A drone's landing radar has to tilt between two fixed cheeks, be set by hand, and be clamped at any angle over 40 degrees. You design the piece that holds the radar and swings.

The pivot is the y axis, with x forward and z up at zero tilt, mm. The cheeks' inner faces are at y = ±34, and a 0.8 thick friction washer goes inside each cheek at every screw, two a side. M4 screws enter from outside, at the pivot and 16 above it. The bracket's roof is 45 above the pivot.

The radar, 72 x 54 x 11, looks down. It has four M3 threads in its top at x = -30 and 15, y = ±21. Its data card, 70 x 50, goes above it on 5 mm spacers, on the same screws. A card plug leaves sideways at x = 27, and radar plugs at -21 and -8, below the mounting face.

Together they weigh 0.1 kg; a hard landing multiplies that by 15. 150 a year.

A flat base with two ears does this in one sheet, so I fold 2 mm 5052, which bends without cracking.

The ears' outer faces are at y = ±33.2, which fills the space between the cheeks once the washers are in. M4 nuts clinched into each ear, at the pivot and 16 mm above it, let all four screws be tightened from outside. Two clamped points a side hold the angle by friction.

The base lies 12 mm below the pivot, with the radar under it and the card on top. The card's corner swings about 35 mm from the pivot, inside the 45 mm available.

Each ear is only 20 mm wide, so the card's plug at x = 27 mm passes beside it. The base is 72 x 54.4 mm to match the radar, and its edge stops 2 mm short of the bends, so the fold doesn't run into its corners. It is laser cut, folded, tumbled and anodised.

The model, in build123d:

```python
"""Radar cradle. The pivot is the y axis; the radar looks along -z."""

import math
from build123d import *

M3_CLEAR = 3.4
CLINCH_HOLE = {3: 4.2, 4: 5.4}
BRACKET_T = 2
BRACKET_Y = 36
LOCK_R = 16
WASHER_T = 0.8
CRADLE_L, CRADLE_Z, CRADLE_EAR, CRADLE_TOP = 72, -12, 10, 23
CRADLE_Y = BRACKET_Y - BRACKET_T - WASHER_T
RADAR_SCREWS = [(x, s * 21) for x in (-30, 15) for s in (1, -1)]


def outline(points, plane=Plane.XY):
    """A face through corners (x, y) or (x, y, radius)."""
    with BuildSketch() as sketch:
        Polygon(*[p[:2] for p in points], align=None)
        for x, y, radius in (p for p in points if len(p) > 2):
            fillet(sketch.vertices().sort_by_distance((x, y, 0))[0], radius)
    face = sketch.face()
    return plane * (face if face.normal_at().Z > 0 else -face)


def u_section(half_width, base, tip, t):
    """A sheet bent to a U, across x: its outer corners at base, its legs out to tip."""
    way = math.copysign(t, tip - base)
    side = [(half_width, base, 2 * t), (half_width, tip), (half_width - t, tip), (half_width - t, base + way, t)]
    return outline(side + [(-p[0], *p[1:]) for p in side[::-1]], Plane.YZ)


CRADLE_SIDE = [(CRADLE_EAR, CRADLE_Z), (CRADLE_EAR, CRADLE_TOP, 8), (-CRADLE_EAR, CRADLE_TOP, 8), (-CRADLE_EAR, CRADLE_Z)]
CRADLE_FLAT = CRADLE_Y - 2 * BRACKET_T - 2  # the base's half width; the ears' bends lie outside it

with BuildPart() as cradle:
    extrude(u_section(CRADLE_Y, CRADLE_Z, CRADLE_TOP, BRACKET_T), CRADLE_EAR, both=True)
    extrude(outline(CRADLE_SIDE, Plane.XZ), CRADLE_Y + 1, both=True, mode=Mode.INTERSECT)
    with BuildSketch(Plane.XY.offset(CRADLE_Z)):
        RectangleRounded(CRADLE_L, 2 * CRADLE_FLAT, 4)
        with Locations(*RADAR_SCREWS):
            Circle(M3_CLEAR / 2, mode=Mode.SUBTRACT)
    extrude(amount=BRACKET_T)
    with Locations(Plane.XZ, Plane.XZ * Pos(0, LOCK_R)):
        Cylinder(CLINCH_HOLE[4] / 2, 3 * CRADLE_Y, mode=Mode.SUBTRACT)

result = cradle.part
```
